Upper housing of a toy drone's removable battery, 16 g in all, pushed up into a bay from below. Datum: craft's centre on the floor, x forward, mm.

- Bay: x -23.7 to 17.4, half width 11.5, narrowing behind x = -15 to 6.5 at the rear; stop at z 22.6, open over the socket.
- Belly cover round the bay: z 11 to 12. On each side an opening 11 long, centred on x = 0, reaches |y| 15.25; the room above it is free to z 22.6 and |y| 16.7. The pack must hold there through 1 m falls and come out by finger and thumb.
- Inside: a charging board, z 19.1 to 19.9, with 1.4 holes at (-8, ±8.1) and (-17.3, ±6.2). It takes plug-in pushes from above and below, and loses 0.7 W near x = -18.6.
- A socket, 4.5 x 7.5, rises from the board at (-8, 0) to z 24. A lamp at (-13, 0) must be seen.
- Cell: 30 x 20, top at z 17.9.
- A lid closes the case at z 8.9.

Build 100,000 yearly.

Holding and releasing are both done by two arms moulded on the case. Each is 1.4 mm thick, up to 10.4 mm wide, and hangs from a bridge near the roof. Its barb lies 8.5 mm below the root and catches the belly cover by 0.8 mm. Passing it takes 1.5 x 1.4 x 0.83 / 8.5² = 2.4% strain, high for ABS at every battery change, so the latches' life needs a test. The arms run on to z 3.8 as finger tabs, with a lip to pull by.

ABS, injection moulded, suits this; a slide on each side forms barb and tab. Walls and roof are 0.9 mm.

Four studs pass through the board's holes and are staked with a hot tool into 2.6 mm heads. Their 2.2 mm shoulders set the board's height and take pushes from below; the heads take those from above. Finished heads couldn't pass the board's 1.4 mm holes, so the mould makes plain 1.2 mm studs, which stand out 2.7 mm below the board: a head's 3.0 mm³ over the stud's 1.13 mm². They reach down to z 16.4, 1.5 mm below the cell's top, so they must be staked before the cell goes in. The roof has openings for socket and lamp, and three vents over the charger.

The part in build123d (millimetres):

```python
"""Pack case as moulded. Its studs are plain, and are staked once the charging board is on them."""

import math
from build123d import *

WALL = 0.9
COVE = 0.45  # inside radius where two walls meet
DRAFT, DUCT_DRAFT = 0.55, 0.9  # bores, bosses and ribs; the second value isn't used in this part
SHUT_DRAFT = 3.2  # faces beside which the halves of a mould shut on each other
FLOOR = 12  # top of the belly cover, on which the barbs lie
PACK_PLAN, PACK_CORNER = [(17.2, 11.3), (-15.2, 11.3), (-23.5, 6.4)], 2
PACK_LOW = 7.9
PACK_TOP = 22.3
LID_T = 1
LATCH_W, LATCH_T, LATCH_Y, LATCH_BARB, LATCH_BRIDGE, LATCH_PAD = 10.4, 1.4, 13.6, 1, 1.8, 0.5
LATCH_RELIEF = 0.14  # the barb rises so much toward its tip, which dips as the arm swings in
LATCH_LOW, LATCH_LIP = 3.8, (0.7, 1)  # the finger tab's end, and how far and how high its lip stands out
CHARGER_Z = 19.1
STUDS = [(-8, 8.1), (-17.3, 6.2)]
STUD_D = 1.2
STUD_BOSS_D = 2.2
STUD_OUT = 2.7  # below the board: enough for a staked head 2.6 across and 0.6 high
PACK_VENTS, PACK_VENT_X, PACK_VENT_PITCH, PACK_VENT = 3, -18.6, 2.2, (1, 6)  # over the charger
CONTACT_X = -8
CONTACT = (4.5, 7.5)
CHARGE_LAMP = (-13, 0)
PCB_T = 0.8
TAN, DUCT_TAN, SHUT_TAN = (math.tan(math.radians(a)) for a in (DRAFT, DUCT_DRAFT, SHUT_DRAFT))
CAP_TOP = PACK_LOW + LID_T


def both_sides(half):
    return [*half, *[(x, -y) for x, y in reversed(half)]]


def pin(at, d, root, tip, draft=TAN):
    """A boss or core pin along z that is d across at its tip and grows toward its root."""
    plane = Plane((*tuple(at)[:2], root), x_dir=(1, 1, 0), z_dir=(0, 0, tip - root))
    return Solid.make_cone(d / 2 + abs(tip - root) * draft, d / 2, abs(tip - root), plane) if draft else Solid.make_cylinder(d / 2, abs(tip - root), plane)


def pack_plan(grow, z=0):
    with BuildSketch(Plane.XY.offset(z)) as plan:
        Polygon(*both_sides(PACK_PLAN), align=None)
        fillet(plan.vertices(), PACK_CORNER)
        if grow:
            offset(amount=grow)
    return plan.sketch


def pack_prism(grow, low, high):
    return extrude(pack_plan(grow, low), high - low, dir=(0, 0, 1), taper=DRAFT, mode=Mode.PRIVATE)


PACK_ROOF, LATCH_ROOT = PACK_TOP - WALL, PACK_TOP - LATCH_BRIDGE
LATCH_CATCH = FLOOR


def latch(s):
    """A springy arm on a stiff bridge. Its barb lies on the belly cover, and it ends in a finger tab with a lip."""
    y, side, lean = LATCH_Y + LATCH_T, PACK_PLAN[0][1], lambda z: (LATCH_ROOT - z) * TAN
    face, (out, high), pad = y + lean(LATCH_CATCH), LATCH_LIP, side + LATCH_PAD
    with BuildPart() as arm:
        with BuildSketch(Plane.YZ):
            Polygon((side - 0.6, CAP_TOP), (side + 0.02, CAP_TOP), (pad - 0.1, CAP_TOP + 4), (pad, LATCH_ROOT - 0.4), (pad + 0.4, LATCH_ROOT), (LATCH_Y - 0.4, LATCH_ROOT), (LATCH_Y, LATCH_ROOT - 0.4),
                    (LATCH_Y + lean(LATCH_LOW), LATCH_LOW), (face + out - 0.3, LATCH_LOW), (face + out, LATCH_LOW + 0.3), (face + out, LATCH_LOW + high), (face, LATCH_LOW + high + out / 2),
                    (face, LATCH_CATCH), (face + LATCH_BARB, LATCH_CATCH + LATCH_RELIEF), (face + LATCH_BARB - 0.01, LATCH_CATCH + 0.5), (y + 0.07, LATCH_CATCH + 3.4), (y - 0.02, PACK_TOP - 0.8),
                    (y - 0.8, PACK_TOP), (side - 0.6, PACK_TOP), align=None)
        extrude(amount=LATCH_W, both=True)
        with BuildSketch(Plane.XZ):
            flank = [(LATCH_W / 2 - abs(z - CAP_TOP) * draft, z) for z, draft in ((LATCH_LOW - 1, TAN), (CAP_TOP, 0), (PACK_TOP + 1, SHUT_TAN))]
            Polygon(*flank, *[(-x, z) for x, z in reversed(flank)], align=None)
        extrude(amount=2 * y, both=True, mode=Mode.INTERSECT)
    return arm.part.rotate(Axis.Z, 90 - 90 * s)


with BuildPart() as case:
    add(pack_prism(0, CAP_TOP, PACK_TOP))
    fillet(case.edges().group_by(Axis.Z)[-1], COVE + WALL)
    room = pack_prism(-WALL, CAP_TOP, PACK_ROOF)
    add(room.fillet(COVE, room.edges().group_by(Axis.Z)[-1]), mode=Mode.SUBTRACT)
    add([latch(1), latch(-1)])
    with Locations(*both_sides(STUDS)):
        add(pin((0, 0), STUD_BOSS_D, PACK_ROOF, CHARGER_Z + PCB_T))
        add(pin((0, 0), STUD_D, CHARGER_Z + PCB_T, CHARGER_Z - STUD_OUT, 0))
    with BuildSketch(Plane.XY.offset(PACK_TOP)):
        with Locations((CONTACT_X, 0)):
            Rectangle(CONTACT[0] + 0.3, CONTACT[1] + 0.3)
        with Locations(CHARGE_LAMP):
            Circle(0.7)
        with Locations((PACK_VENT_X, 0)):
            with GridLocations(PACK_VENT_PITCH, 1, PACK_VENTS, 1):
                SlotOverall(PACK_VENT[1], PACK_VENT[0], rotation=90)
    extrude(amount=-WALL, mode=Mode.SUBTRACT)

result = case.part
```
